This fitting body leads air sideways from an upright hollow post to a 6 mm tube and turns by hand round the post. Heights are from the surface the post stands on: a snap ring supports the body at 3.2 mm and a hexagon caps it at 15.2 mm; O-rings sit at 4.6 mm (8 × 1.2 mm, root 8.4 mm, on a 10 mm journal) and 13.2 mm (9 × 1.2 mm, root 9.2 mm, on a 10.8 mm journal), with air leaving the post between 5.9 and 11.7 mm. The body slides on from below, and also holds an 8.8 × 2.1 mm tube seal and behind it a 5.8 mm long cartridge up to 9.7 mm across, with a 9.1 mm neck 0.9 mm long at its outer end and, past the neck, an 11 mm rim 0.6 mm thick that stays outside against the body's mouth. Air is at up to 1.0 MPa and 60 °C; 12,000 a year.

The body needs two crossing bores, smooth seal seats and a way to lock in the cartridge. I mould it in glass-filled PBT, which keeps its size when warm and can be reshaped with heat. Slides form the bores.

The upright barrel is 14.2 mm across and 11.8 mm high, which leaves 0.2 mm to turn freely. Its bore steps from 10.2 mm below to 11 mm above, and each step squeezes its O-ring by 25%. Sliding on from below, the wide part passes the lower ring without touching it, so the side duct's edge can't cut it.

The socket's axis is at 9.1 mm, so its 11.6 mm barrel clears the surface by 3.3 mm. Inside are a 4.8 mm duct, a stop for the tube, the seal's seat and a 9.8 mm cartridge seat.

The mouth is staked hot into the cartridge's neck. At 1.0 MPa the cartridge pushes with 61 N on about 8.9 mm² of shoulder, 7 MPa.

CAD program (CadQuery, mm):

```python
"""Elbow, drawn as staked. As moulded (staked = False), the socket's bore is plain, and a bead round its mouth holds the plastic that staking moves into the cartridge's neck."""

import math
import cadquery as cq

EDGE, SMALL_EDGE = 0.5, 0.2
SWIVEL_STEP = 0.8  # the upper seal is larger, so that the lower one passes the duct untouched
CLIP_Z = 2.3
CLIP_GROOVE_W = 0.9
BANJO_D, BANJO_Z, BANJO_H = 14.2, CLIP_Z + CLIP_GROOVE_W, 11.8
BANJO_BORE, BANJO_LEAD = 10.2, 0.8
SOCKET_D, SOCKET_Z, SOCKET_X, SOCKET_END, NECK_D = 11.6, 9.1, 7.6, 17.2, 9.4
DUCT_D, HOSE_BORE, HOSE_STOP_X = 4.8, 6.2, 7.2  # push-in socket for 6 mm tube (ISO 14743)
HOSE_SEAL_X = 9.2
HOSE_SEAL_SEAT_D = 8.8
HOSE_SEAL_LIP = 0.2
CARTRIDGE_X = 11.4
CARTRIDGE_D = 9.8
GUIDE_NECK_D, GUIDE_NECK_L = 9.1, 0.9  # the socket's mouth is staked hot into this neck, and holds the cartridge by its shoulder


def turned(plane, *corners):
    """Solid revolved about the plane's y axis, from corners given as (diameter, y)."""
    return (
        cq.Workplane(plane)
        .polyline([(d / 2, y) for d, y in corners])
        .close()
        .revolve(360, (0, 0, 0), (0, 1, 0))
    )


SOCKET = cq.Plane(origin=(0, 0, SOCKET_Z), xDir=(0, 1, 0), normal=(1, 0, 0))


def socket_bore():
    """Duct, tube stop, seal seat and cartridge seat, along x."""
    return turned(
        cq.Plane(origin=(0, 0, SOCKET_Z), xDir=(0, 1, 0), normal=(0, 0, -1)),
        (0, 0), (DUCT_D, 0), (DUCT_D, HOSE_STOP_X), (HOSE_BORE, HOSE_STOP_X), (HOSE_BORE, HOSE_SEAL_X),
        (HOSE_SEAL_SEAT_D, HOSE_SEAL_X), (HOSE_SEAL_SEAT_D, CARTRIDGE_X - EDGE), (HOSE_SEAL_SEAT_D + 2 * HOSE_SEAL_LIP, CARTRIDGE_X),
        (CARTRIDGE_D, CARTRIDGE_X), (CARTRIDGE_D, SOCKET_END), (0, SOCKET_END))


def banjo_bore():
    """Two seal seats, each with its lead-in."""
    upper_d, top, step_z = BANJO_BORE + SWIVEL_STEP, BANJO_Z + BANJO_H, SOCKET_Z - DUCT_D / 2 - SMALL_EDGE
    return turned(
        cq.Plane.named("XZ"),
        (0, BANJO_Z), (BANJO_BORE, BANJO_Z), (BANJO_BORE, step_z - BANJO_LEAD), (upper_d, step_z), (upper_d, top - BANJO_LEAD),
        (upper_d + BANJO_LEAD, top), (0, top))


def elbow_body():
    banjo = (
        cq.Workplane("XY", origin=(0, 0, BANJO_Z))
        .circle(BANJO_D / 2)
        .extrude(BANJO_H)
        .edges("%CIRCLE")
        .fillet(EDGE)
    )
    socket = (
        cq.Workplane(SOCKET)
        .workplane(offset=SOCKET_X)
        .circle(SOCKET_D / 2)
        .extrude(SOCKET_END - SOCKET_X)
        .edges("<X")
        .fillet(2 * EDGE)
    )
    neck = cq.Workplane(SOCKET).circle(NECK_D / 2).extrude(SOCKET_X + EDGE)
    return banjo.union(neck).union(socket).edges("%BSPLINE").fillet(1.5 * SMALL_EDGE)


staked = True

bead_d = math.sqrt(SOCKET_D**2 + CARTRIDGE_D**2 - GUIDE_NECK_D**2)
mouth = (
    cq.Workplane(SOCKET)
    .workplane(offset=SOCKET_END)
    .circle((SOCKET_D if staked else bead_d) / 2)
    .circle((GUIDE_NECK_D if staked else CARTRIDGE_D) / 2)
    .extrude(-GUIDE_NECK_L)
)

result = elbow_body().cut(banjo_bore()).cut(socket_bore()).union(mouth)
```
